- Carries the compressor end of a motor and compressor set on one rubber mount. The motor has its own four mounts.
- Datum: the mount's stud axis at its top face. The mount is Ø100; its M16 stud rises 50.
- The compressor's flat underside lies 105 above. It has two M12 threads, 90 apart across the shaft, centred over the stud.
- In the same underside, an M8 oil plug sits 40 from the stud toward the motor and must stay reachable from below. An oil hose fitting, 37 over its corners, sits 95 away on the other side.
- Load: about 170 kg, an estimate still to be weighed; allow double for transport shocks. Drive torque closes within the set and does not reach the foot.
- Warm, oily air inside an enclosure.
- One per machine, 600 a year.

A 105 mm gap with bolts at top and bottom suits a C-shaped bracket: one flange on the mount, one under the compressor and a web beside them. The open side lets a spanner reach the stud's nut and both M12 bolts.

It is laser cut from 8 mm S235 and folded twice, with no welding. The inside radius of 12 is one and a half times the thickness, which the plate takes without cracking. Powder coat keeps rust off.

The web stands 44 from the stud's axis, measured to its middle, so it bends: 1,670 N × 44 / (130 × 8²/6) = 53 MPa, or 106 MPa with the load doubled. S235 yields at 235.

The 130 width leaves 13 of plate beyond each Ø13.5 hole. Toward the motor the flanges end 34 from the stud, 2 short of the oil plug's thread, so a key still reaches it from below.

CAD program (CadQuery, mm):

```python
"""Airend foot."""

import cadquery as cq

SIDES = (-1, 1)
CLEAR = {3: 3.4, 4: 4.5, 5: 5.5, 6: 6.6, 8: 9, 10: 11, 12: 13.5, 16: 17.5}
SHAFT_HEIGHT = 225
PAD_Z = -120
FOOT_BOLTS = 90
FOOT_T = 8


def bent_block(x, z, length, width, height, r):
    """A block from its low back edge, with both back corners rounded."""
    return (
        cq.Workplane("XY", origin=(x, 0, z))
        .box(length, width, height, centered=(False, True, False))
        .edges("|Y and <X")
        .fillet(r)
    )


high, back, nose = SHAFT_HEIGHT + PAD_Z, -48, 34
width = FOOT_BOLTS + 40

foot = bent_block(back, 0, nose - back, width, high, 12 + FOOT_T).cut(
    bent_block(back + FOOT_T, FOOT_T, nose - back - FOOT_T, width, high - 2 * FOOT_T, 12)
)
foot = foot.cut(cq.Workplane("XY").circle(CLEAR[16] / 2).extrude(FOOT_T))
foot = foot.cut(
    cq.Workplane("XY", origin=(0, 0, high - FOOT_T))
    .pushPoints([(0, FOOT_BOLTS / 2 * s) for s in SIDES])
    .circle(CLEAR[12] / 2)
    .extrude(FOOT_T)
)

result = foot
```
